Each leg of a folding stool is a pair of mirrored bars, and this is the right-hand one, 150,000 a year. Measured from its top pivot and the leg's middle plane, its inner face lies 2.2 mm out at that pivot and 1.7 mm out at a brace pivot 273 mm down, both on rivets with 4 mm tails rolled over this bar; beyond, a rubber foot grips it from 16.5 to 51.5 mm past the lower rivet, turned 8.9° toward the column. Folded upright, with the top pivot 28 mm from the column's axis, the bar must pass a collar's ears and rivet heads, which reach 5.7 mm out, and the corner of a lock yoke 18.3 mm out and 24.4 mm from the axis, both 50 to 85 mm below the top pivot. The pair carries 860 N of compression and 533 N at the foot.

Folding shapes this bar more than load does. A straight one would strike the collar's ears, so it cranks outward between 25 and 51 mm from the top rivet, until its centre line is about 18 mm from the middle plane, and returns by the lower pivot. It also bows 5.5 mm on edge, which carries its inner edge about 1 mm clear of the yoke's corner.

The section is 15 × 3 mm in S355. With free ends the crank would bend it to 430 × 14.3 / 22.5 = 273 MPa at first; but 430 N is 46% of the 939 N at which such a bar buckles, so it would bow further and reach about 400 MPa, past the steel's yield of 355. The rolled rivets hold the ends square, which should bring this down; a loaded leg must prove it.

Both holes are 4.1 mm, for the tails. Two notches on each edge of the toe, 1.2 mm deep, form barbs that keep the foot on.

At this volume it is pierced, cropped and cranked cold in dies, in a cold-forming grade with 6 mm inside bends, then polished and chromed.

The model, in CadQuery:

```python
"""Right leg bar. Bowed on edge, and cranked cold to pass the lower collar when folded; its rivets hold its ends square under load."""

from math import atan2, cos, degrees, radians, sin
import cadquery as cq

SHEET_T = 2
LEG_L = 273
TOE_L = 44  # from the lower rivet to the centre of the round end in the foot
BARBS_AT, BARB_L, BARB_DEPTH, BARB_R = (12, 3), 7, 1.2, 0.5  # from that centre; they keep the foot on
BAR_W, BAR_T, BAR_BEND_R = 15, 3, 6
HIP, KNEE, SHIN, ANKLE = 25, 51, 243, 257  # the bends, from the top rivet
KNEE_OUT, SHIN_OUT = 18, 7.5  # the crank, from the leg's middle plane
KNEE_RISE, ANKLE_RISE = 5.5, 2.5  # the bow, from the line between the rivets
PLAY = 0.2  # on each side of a riveted joint, kept by the rivet's shoulder
TENON_HOLE = 4.1
LUG_GAP, FORK_GAP = SHEET_T + PLAY, BAR_T / 2 + PLAY
TOE_IN = degrees(atan2(ANKLE_RISE, LEG_L - ANKLE))
BAR_LINE = [(0, 0), (KNEE, KNEE_RISE), (ANKLE, ANKLE_RISE), (LEG_L + TOE_L * cos(radians(TOE_IN)), -TOE_L * sin(radians(TOE_IN)))]
CRANK_LINE = [(-BAR_W, LUG_GAP + BAR_T / 2), (HIP, LUG_GAP + BAR_T / 2), (KNEE, KNEE_OUT), (SHIN, SHIN_OUT),
              (ANKLE, FORK_GAP + BAR_T / 2), (LEG_L + TOE_L + BAR_W, FORK_GAP + BAR_T / 2)]


def barb_notches():
    """The corners of the notches in a toe's upper edge, from the centre of its round end."""
    edge = BAR_W / 2
    return [[(-at - BARB_L, edge), (-at, edge - BARB_DEPTH), (-at, edge)] for at in BARBS_AT]


notches = cq.Workplane("XY")
for corners in barb_notches():
    notches = notches.polyline(corners).close()
notches = (
    notches.extrude(2 * KNEE_OUT)
    .edges("<Y").fillet(BARB_R)
    .mirror("XZ", union=True)
    .rotate((0, 0, 0), (0, 0, 1), -TOE_IN)
    .translate((*BAR_LINE[-1], 0))
)

crank_path = cq.Wire.makePolygon([cq.Vector(x, 0, z) for x, z in CRANK_LINE]).fillet(BAR_BEND_R + BAR_T / 2)
crank = (
    cq.Workplane("XZ")
    .add(crank_path).toPending()
    .offset2D(BAR_T / 2)
    .extrude(2 * BAR_W, both=True)
)

bar = (
    cq.Workplane("XY")
    .polyline(BAR_LINE)
    .offset2D(BAR_W / 2)
    .pushPoints([(0, 0), (LEG_L, 0)])
    .circle(TENON_HOLE / 2)
    .extrude(2 * KNEE_OUT)
    .cut(notches)
    .intersect(crank)
)

result = bar
```
